This is the near lower wall of an excavator quick coupler, 600 a year, and it seats both 50 mm pins of the attachment. Positions are forward from the body's rear and up from its underside. The front pin sits at (459, 61) and enters from the front; the rear pin presses up from below, its top at 70 mm, anywhere from 139 to 199 mm forward. The wall takes 33 kN downward at the front pin. It also holds a 48 mm sleeve at (347, 189) with 26 kN lengthwise, a 25 mm latch pin at (371, 91) and a 20 mm bolt at (28, 66). A cross plate rests on its rear top, the underside rising at 27 degrees from (30, 248) to (63, 264). A thick plate is welded outside it from 161 mm up. Its inner face is 73 mm from the centre line, and attachment ears begin at 87.5 mm. Mud and grit get everywhere.

Ears at 87.5 mm leave 14.5 mm for the wall, so it is 12 mm plate with 2.5 mm of clearance.

The neck behind the front throat decides the material. It is 35 mm deep, and the load acts 27 mm from its middle: 33,000 × 27 / (12 × 35² / 6) = 360 MPa in bending, about 400 with tension. S355 would yield, so I use 450 HB wear plate, which also resists the pins' rubbing. It is laser-cut, and preheated for welding.

The throat is 51 mm across for the 50 mm pin. The rear seat is a straight edge at 70 mm. Its recess starts at 108, which leaves 6 mm behind the pin at its rearmost place. Behind it the foot drops to 45 mm and gives the bolt hole its metal.

The top edge runs at 190 mm but rises to about 233 over the sleeve, to leave 20 mm of plate above that hole. A tower at the rear slopes at 27 degrees to carry the cross plate.

CAD program (FreeCAD, mm):

```python
"""Cheek."""

import math
import FreeCAD as App
import Part
from FreeCAD import Vector

PLATE = 12
FOOT_Z = 45
SEAT_Z = 70
LEDGE_Z = 190
WELD_PLAY = 0.4  # of a cut hole round a piece that is welded in
BRIDGE_BEND, BRIDGE_R, BRIDGE_SLOPE = (39, 224), 25, 27  # a bend that this plate bears
BRIDGE_TOP = 40
BRIDGE_NECK = 3
SPACER_AT = (28, 66)
SPACER_BOLT = 20
BUCKET_PIN, SPREAD_MAX = 50, 320
SEAT_R = BUCKET_PIN / 2 + 0.5
THROAT = (459, 61)
LIP_L = 17
RECESS_Y = THROAT[0] - SPREAD_MAX - BUCKET_PIN / 2 - 6  # the recess runs back far enough for the widest spread
PIVOT, PIN_D = (371, 91), 25
AXIS_Z = 189
ANCHOR_Y = 347
ANCHOR = (ANCHOR_Y, AXIS_Z)
SLEEVE_D = 48


def outline(*corners):
    """An open path through the corners, each (x, y) or, if rounded, (x, y, radius)"""
    edges = []
    last = Vector(*corners[0][:2])
    for before, (x, y, *radius), after in zip(corners, corners[1:], corners[2:]):
        corner = Vector(x, y)
        if not radius:
            edges.append(Part.LineSegment(last, corner).toShape())
            last = corner
            continue
        r = radius[0]
        back = (Vector(*before[:2]) - corner).normalize()
        ahead = (Vector(*after[:2]) - corner).normalize()
        half = back.getAngle(ahead) / 2
        start = corner + back * (r / math.tan(half))
        middle = corner + (back + ahead).normalize() * (r / math.sin(half) - r)
        end = corner + ahead * (r / math.tan(half))
        edges.append(Part.LineSegment(last, start).toShape())
        edges.append(Part.Arc(start, middle, end).toShape())
        last = end
    edges.append(Part.LineSegment(last, Vector(*corners[-1][:2])).toShape())
    return edges


def on_bridge(along, below=0):
    """A place on the bridge's slope, from the end of its bend and below its top face"""
    slope, up = math.radians(BRIDGE_SLOPE), BRIDGE_R + PLATE - below
    return (BRIDGE_BEND[0] + along * math.cos(slope) - up * math.sin(slope),
            BRIDGE_BEND[1] + along * math.sin(slope) + up * math.cos(slope))


LIP_Z, LIP_Y = THROAT[1] - SEAT_R, THROAT[0] + LIP_L
LIP = [(LIP_Y, LIP_Z - PLATE, 4), (LIP_Y, LIP_Z, 2), (THROAT[0], LIP_Z)]
THROAT_TOP = (THROAT[0], THROAT[1] + SEAT_R)
LEDGE = [(554, LEDGE_Z, 3), (ANCHOR_Y + 63, LEDGE_Z, 20), (ANCHOR_Y, 248, 42), (ANCHOR_Y - 63, LEDGE_Z, 20)]
NOTCH = BRIDGE_NECK - 2  # leaves the cut corner clear of the bridge
TOWER = [on_bridge(BRIDGE_TOP, PLATE), on_bridge(NOTCH, PLATE), on_bridge(NOTCH),
         (0, on_bridge(0)[1] - on_bridge(0)[0] * math.tan(math.radians(BRIDGE_SLOPE)), BRIDGE_R + PLATE)]

edges = outline(THROAT_TOP, (514, 92, 5), (542, 140, 40), *LEDGE, (125, LEDGE_Z, 20), *TOWER,
                (0, FOOT_Z, 10), (RECESS_Y, FOOT_Z, 4), (RECESS_Y, SEAT_Z, 20), (349, SEAT_Z, 150), (438, 0, 35),
                (464, 0, 12), (464, LIP_Z - PLATE, 4), *LIP)
edges.append(Part.Arc(Vector(THROAT[0], LIP_Z), Vector(THROAT[0] - SEAT_R, THROAT[1]), Vector(*THROAT_TOP)).toShape())

cheek = Part.Face(Part.Wire(edges)).extrude(Vector(0, 0, PLATE))
for place, diameter in [(ANCHOR, SLEEVE_D + WELD_PLAY), (PIVOT, PIN_D), (SPACER_AT, SPACER_BOLT + 1)]:
    cheek = cheek.cut(Part.makeCylinder(diameter / 2, PLATE, Vector(*place)))

result = cheek
Part.show(result)
```
